At the top of each of two lift masts in a storage cabinet, a part must close the mast, hold it to the frame and take the lift's upper stops. Take the mast's axis as datum. The mast is a 150 mm square steel tube. Two frame tubes, 50 mm wide, cross directly above it, centred 305 mm to either side, each with M6 threads 45 mm to the left and right of the axis. The masts' distance is set on assembly and may be a few millimetres off along these tubes. Two round stop posts of 35 mm hang 180 mm from the axis toward the machine's middle, 75 mm to either side of it; a stalled lift pushes each one up with about 1,070 N. An idler turns 17 mm below the mast's top. The shop needs 80 a year.

Everything this part joins lies in one plane, so it is a flat cross, laser cut from 8 mm S235 and welded to the mast and the stop posts. There is nothing to bend.

The thickness comes from the stops. Together they push with 2,140 N at 105 mm from the mast's face, which is 225 N m. Across the 200 mm wide arm that gives 6 x 225,000 / (200 x 8²) = 105 MPa, under half the yield of S235.

The other arm is 130 wide and 650 long, and reaches under both frame tubes. Its four holes are slots of 14 x 8 along those tubes, so an M6 screw has 4 mm of adjustment each way, and the mast can stand where its rails need it. Large washers bridge the slots. A 40 mm hole in the middle vents the mast.

CAD program (FreeCAD, mm):

```python
"""Mast cap."""

import FreeCAD as App
import Part
from FreeCAD import Vector

POST = 50
INNER_Y = 355
AISLE_FACE = INNER_Y - POST / 2
MAST = 150
MAST_X = 1885
CAP_T = 8
CAP_X = (1680, 1965)
SIDES = (-1, 1)


def grid(a, b):
    """The four corners of a centred pattern a by b."""
    return [(i * a / 2, j * b / 2) for i in SIDES for j in SIDES]


def rounded_plate(x, length, width, radius):
    """A plate centred on (x, 0), with its upright edges rounded."""
    plate = Part.makeBox(length, width, CAP_T, Vector(x - length / 2, -width / 2, 0))
    upright = [e for e in plate.Edges if e.BoundBox.ZLength > CAP_T / 2]
    return plate.makeFillet(radius, upright)


def slot(x, y, length, width):
    """A slot along x through the plate, centred on (x, y)."""
    r = width / 2
    c = length / 2 - r
    a, b = Vector(x - c, y - r, 0), Vector(x + c, y - r, 0)
    d, e = Vector(x + c, y + r, 0), Vector(x - c, y + r, 0)
    wire = Part.Wire([
        Part.LineSegment(a, b).toShape(),
        Part.Arc(b, Vector(x + c + r, y, 0), d).toShape(),
        Part.LineSegment(d, e).toShape(),
        Part.Arc(e, Vector(x - c - r, y, 0), a).toShape(),
    ])
    return Part.Face(wire).extrude(Vector(0, 0, CAP_T))


CAP_BOLTS = [(MAST_X + dx, y) for dx, y in grid(90, 2 * AISLE_FACE - POST)]

cap = rounded_plate(sum(CAP_X) / 2 - MAST_X, CAP_X[1] - CAP_X[0], MAST + 50, 8)
cap = cap.fuse(rounded_plate(0, 130, 2 * AISLE_FACE - 10, 8)).removeSplitter()
cap = cap.cut(Part.makeCylinder(20, CAP_T))  # vents the mast
for x, y in CAP_BOLTS:
    cap = cap.cut(slot(x - MAST_X, y, 14, 8))

result = cap
Part.show(result)
```
